- 144 a year, for the road wheels of a small tracked machine.
- Job: keeps a wheel centred between two track plates, one spacer on each side, and passes the clamping force from plate to bearing.
- The plates are mild steel and stand 100 mm apart. The wheels' bolts pass through 11 mm holes in them, at the front wheels through slots 11 mm wide and 41 mm long. The wheel's two bearings, with the axle's collar between them, fill the middle 36 mm.
- The axle is 20 mm in diameter and 0.4 mm shorter than the gap.
- The bearing's inner ring measures 28.6 mm outside, and its seal and outer ring must turn freely.
- An M10 bolt at each end of the axle clamps the stack with about 25 kN.
- At the front wheels a 5 mm fork, with its seat cut to suit, pushes on each spacer with up to 860 N.
- Mud, water and salt.

The stack leaves (100 - 36) / 2 = 32 mm for each spacer. Since the axle is 0.4 mm short, the bolts clamp plates, spacers and inner rings, and the axle can't take the force away from them.

The bore is 20.2 mm, to slide over the axle. The outside is my choice: 26 mm stays inside the 28.6 mm inner ring, so the spacer never rubs on seal or outer ring. With 0.5 mm chamfers the end faces keep about 138 mm², but not all of it touches. The bearing's inner ring is rounded by 1 to 1.5 mm at its bore, which leaves 111 to 75 mm², so 25 kN presses the spacer there with 225 to 330 MPa. Cold-drawn free-cutting steel of this size yields at about 375 MPa and bears it. On the plates the pressure is 180 MPa, and 265 MPa over the front slots, where 94 mm² remain; mild steel bears about 490 MPa under a clamped face.

A plain ring in this number is quick lathe work: turn, ream, part off. Zinc plating keeps it from rusting to the axle.

CAD program (build123d, mm):

```python
"""Wheel spacer."""

from build123d import *

WHEEL_W = 36
PLATE_GAP = 100
SPACER_D = 26


def stepped(outside, inside=(), start=0, lead=0.5):
    """Half section of a turned piece. outside and inside: (diameter, length) from z = start up; an inside diameter of 0 is solid. Corners that stand out, the bore's mouths among them, get a lead-in chamfer."""
    def chain(steps):
        z, points = start, []
        for d, length in steps:
            points += [Vector(d / 2, z), Vector(d / 2, z + length)]
            z += length
        return points
    corners = chain(outside) + chain(inside or [(0, sum(length for _, length in outside))])[::-1]
    points = []
    for a, p, b in zip(corners[-1:] + corners, corners, corners[1:] + corners[:1]):
        room = min((p - a).length, (b - p).length)
        if (p - a).cross(b - p).Z > 0 and p.X > 0 and room > 2.2 * lead:
            points += [p + (a - p).normalized() * lead, p + (b - p).normalized() * lead]
        else:
            points.append(p)
    with BuildSketch(Plane.XZ) as section:
        Polygon(*points, align=None)
    return section.sketch


length = (PLATE_GAP - WHEEL_W) / 2
with BuildPart() as part:
    revolve(stepped([(SPACER_D, length)], [(20.2, length)]), Axis.Z)

result = part.part
```
